- Front foot of an egg plotter: it closes the ends of the two upper frame rods and stands on the table.
- Rods: 6 mm h9 aluminium, level and parallel, at 10 mm either side of the middle, 18.5 mm above the table.
- A sliding block needs the rods behind the foot, so no more than 20 mm of each rod's end may be covered. Nothing limits the room in front.
- The buyer fits it by pushing and can pull it off again; no loose hardware.
- Stance at least 50 mm wide, on two adhesive pads of 15 x 15 x 1 mm.
- It carries up to 5 N.
- Quantity: 100 a year, for indoor use.

Two slit sockets, reamed to 5.93 mm, spring onto the rods and need no screws. They are 17 mm deep and grip over the first 13; the stiff end is opened to 6.4 mm.

These rods lie high, so the legs form one solid bridge under the sleeves and slope down to toes at 60 mm overall. The bridge is arched to 10 mm in the middle. The 0.8 mm slits run down through it over 15 mm of its 18 mm length; the remaining 3 mm stay whole and tie the two sides together.

Bridge and sleeves start in one plane, at the sockets' mouths. The foot can therefore be printed in PETG on that face, with the sockets upright and no supports, and the sockets spring along the layers.

CAD program (CadQuery, mm):

```python
"""Cross foot. Origin on the floor, in the sockets' mouths; the rods come from +Y."""

import cadquery as cq

ROD_PITCH = 20
CROSS_Z = 18.5
ROD_BORE = 5.93  # reamed; a slit socket springs open by 0.03 to 0.07 on the drawn rod (h9), and pulls off again by hand
RELIEF_D, RELIEF_L = 6.4, 4  # a socket's stiff, closed end stands clear of the rod
SLEEVE_D = 13.5
SLIT = 0.8
LEAD_IN = 0.5
EDGE = 0.5
TOE_OUT, TOE_IN, TOE_H = 30, 15, 4.2
PAD_T = 1
TOE = [(TOE_IN, TOE_H), (TOE_IN, PAD_T), (TOE_OUT, PAD_T), (TOE_OUT, TOE_H)]
HIGH_LEG = [(0, 10), (2, 10), (7, 6.5), *TOE, (15.5, 14.5), (0, 16.5)]
CROSS_FOOT_W = 18
CROSS_FOOT_L, CROSS_FOOT_DEPTH = 19, 17
SIDES = (-1, 1)
DOWN = (0, 0, -1)


def both_sides(half):
    """A closed outline from its right half."""
    return half + [(-u, v) for u, v in reversed(half) if u]


def turned(profile):
    """A solid of revolution about Z, from points (radius, z)."""
    return cq.Workplane("XZ").polyline(profile).close().revolve(360, (0, 0, 0), (0, 1, 0))


def rod_socket(mouth, into, depth, slit):
    """The cutter for a blind socket that springs on its rod, with its slit toward that side."""
    r, grip = ROD_BORE / 2, depth - RELIEF_L
    bore = turned([(0, 0), (r + LEAD_IN, 0), (r, LEAD_IN), (r, grip), (RELIEF_D / 2, grip + LEAD_IN), (RELIEF_D / 2, depth), (0, depth)])
    slot = cq.Workplane("XY").box(SLEEVE_D, SLIT, depth - RELIEF_L / 2, centered=(False, True, False))
    return bore.union(slot).val().moved(cq.Location(cq.Plane(mouth, slit, into)))


sleeves = (
    cq.Workplane("XZ")
    .pushPoints([(side * ROD_PITCH / 2, CROSS_Z) for side in SIDES])
    .circle(SLEEVE_D / 2)
    .extrude(CROSS_FOOT_L)
    .faces("<Y")
    .edges()
    .chamfer(EDGE)
)

leg = (
    cq.Workplane("XZ")
    .polyline(both_sides(HIGH_LEG))
    .close()
    .extrude(CROSS_FOOT_W)
    .edges("|Y")
    .edges("<X or >X")
    .edges(">Z")  # the upper edges of the toes' tips
    .chamfer(EDGE)
)

foot = sleeves.union(leg)
for side in SIDES:  # slit from below
    foot = foot.cut(rod_socket((side * ROD_PITCH / 2, 0, CROSS_Z), (0, -1, 0), CROSS_FOOT_DEPTH, DOWN))

result = foot
```
